Design the folding rear arm of a quadcopter, which carries one motor and is clamped at its root between two flat plates. Take the pivot, an M3 bolt, as origin and x towards the motor, seen from above on the right side; the left side needs the mirror image. The motor's axis is at x = 121.2. Its four M3 screws lie on a 19 mm circle, the first at 63° from x, and a 5 mm washer and screw head under its shaft reach 2.6 mm below the seat. An M3 bolt at (-12.9, 1.6) locks the open arm. A fixed screw head, 5.5 mm across and 3 mm high, hangs from the upper plate: it must stop the arm at (-11.0, -6.9) when open and at (-6.9, -11.0) when folded by 26°. Three motor leads, 7 mm wide together, lie on top. The rotor lifts with 20 N and twists with 0.27 N m. The yearly need is 400, at a low price.

Everything here lies in one plane, so the arm is a flat plate, routed from 6 mm phenolic laminate for its price. Turned over, the same piece is its own mirror image, so one program covers both sides.

The beam is 15 mm wide, which leaves the leads 4 mm on each side. Just outside the root, 20 N x 113 mm / 90 mm³ gives 25 MPa, about a quarter of the sheet's strength. Stiffness is the weak side: at 7 GPa the motor rises 20 N x (113 mm)³ / (3 x 7000 MPa x 270 mm⁴), about 5 mm, at full thrust.

The root is a disc of 10 mm radius with two fingers. The tail, 11 mm wide, holds the lock bolt in a 3.1 mm hole, and its flank meets the screw head when the arm is open. A 5 mm spur meets it when folded. The head, of 13.5 mm radius, leaves 2.4 mm outside the motor screws and has a 7 mm hole for the shaft's end. Fillets of 18 mm lead into it.

CAD program (build123d, mm):

```python
"""Rear arm."""

from math import asin, atan2, cos, degrees, hypot, radians, sin
from build123d import *

FOOT_H = 7
ARM_T = 6
Z_ARM = FOOT_H
Z_DECK = Z_ARM + ARM_T
M3_HOLE = 3.2
M3_HEAD_D = 5.5
FRONT_MOTOR, REAR_MOTOR = (60, 125), (-130, 100)
PIVOT_X = 31
PIVOT_Y = 30
MID_X, MID_Y = 26, 18  # middle standoffs; the heads of their screws, under the deck, are the arms' stops
ARM_W, ARM_HEAD_R, ARM_NECK_R = 15, 13.5, 18
ROOT_R, ROOT_CORNER, TAIL_W, SPUR_W = 10, 2, 11, 5  # the root: a disc, a tail with the lock bolt's hole, and a spur
BOLT_HOLE, SHAFT_CLEAR_D = 3.1, 7
FRONT_FOLD, REAR_FOLD = 70, 26  # all arms fold aft, as far as leaves each blade clear of the other hubs
LOCK_R = hypot(PIVOT_X - MID_X, PIVOT_Y - MID_Y)
TAIL_ANGLE, SPUR_ANGLE = [degrees(asin((M3_HEAD_D + width) / 2 / LOCK_R)) for width in (TAIL_W, SPUR_W)]  # from the stop screw, with the flank against its head
MOTOR_PCD = 19  # four M3 on a 19 mm circle
FRONT_HEAD_TURN, REAR_HEAD_TURN = 0, 18
FRONT_FOOT_AT, REAR_FOOT_AT, FRONT_TAPE_AT, REAR_TAPE_AT = 61, 66, 29, 32
MOTOR_TAPE_W, FRONT_MOTOR_TAPE, REAR_MOTOR_TAPE = 12, 19, 30  # holds the leads flat where they leave the bell; from the motor's axis


def polar(r, angle):
    return r * cos(radians(angle)), r * sin(radians(angle))


class Arm:
    """The lie of one arm. side is -1 on the right, end 1 at the front; spin is 1 for anticlockwise from above."""

    def __init__(self, name, end, side, blade):
        front = end > 0
        x, y = FRONT_MOTOR if front else REAR_MOTOR
        self.name, self.end, self.side, self.blade, self.spin = name, end, side, blade, -end * side
        self.pivot, self.centre = (end * PIVOT_X, side * PIVOT_Y), (x, side * y)
        self.length = hypot(x - end * PIVOT_X, y - PIVOT_Y)
        self.heading = degrees(atan2(side * (y - PIVOT_Y), x - end * PIVOT_X))
        self.fold = FRONT_FOLD if front else REAR_FOLD
        stop = degrees(atan2(side * (MID_Y - PIVOT_Y), end * (MID_X - PIVOT_X))) - self.heading
        self.tail, self.spur = stop + side * TAIL_ANGLE, stop - side * (self.fold + SPUR_ANGLE)
        self.lock = tuple(p + d for p, d in zip(self.pivot, polar(LOCK_R, self.heading + self.tail)))
        self.turn = -side * (FRONT_HEAD_TURN if front else REAR_HEAD_TURN)
        self.foot_at, self.tape_at = (FRONT_FOOT_AT, FRONT_TAPE_AT) if front else (REAR_FOOT_AT, REAR_TAPE_AT)
        self.motor_tape_at = self.length - MOTOR_TAPE_W - (FRONT_MOTOR_TAPE if front else REAR_MOTOR_TAPE)
        self.top = Pos(*self.pivot, Z_DECK) * Rot(0, 0, self.heading)
        self.plate = self.top * (Pos(0, 0, -ARM_T) if side < 0 else Rot(180, 0, 0))
        self.motor = self.top * Pos(self.length, 0, 0) * Rot(0, 0, self.turn)


ARMS = [Arm("front right", 1, -1, -18), Arm("front left", 1, 1, 65), Arm("rear right", -1, -1, 14), Arm("rear left", -1, 1, -22)]
MOTOR_HOLES = [polar(MOTOR_PCD / 2, 45 + 90 * k) for k in range(4)]
arm = ARMS[2]

with BuildPart() as plate:
    with BuildSketch() as shape:
        Circle(ROOT_R)
        for angle, width in ((arm.tail, TAIL_W), (arm.spur, SPUR_W)):
            with Locations(polar(LOCK_R / 2, angle)):
                SlotCenterToCenter(LOCK_R, width, rotation=angle)
        Rectangle(arm.length, ARM_W, align=(Align.MIN, Align.CENTER))
        with Locations((arm.length, 0)):
            Circle(ARM_HEAD_R)
        fillet([v for v in shape.vertices() if v.X > arm.length / 2 and abs(abs(v.Y) - ARM_W / 2) < 0.01], ARM_NECK_R)
        fillet([v for v in shape.vertices() if abs(hypot(v.X, v.Y) - ROOT_R) < 0.01], ROOT_CORNER)
    extrude(amount=ARM_T)
    with Locations((0, 0), polar(LOCK_R, arm.tail)):
        Hole(BOLT_HOLE / 2)
    with Locations(Pos(arm.length, 0) * Rot(0, 0, arm.turn)):
        Hole(SHAFT_CLEAR_D / 2)
        with Locations(*MOTOR_HOLES):
            Hole(M3_HOLE / 2)

result = plate.part
```
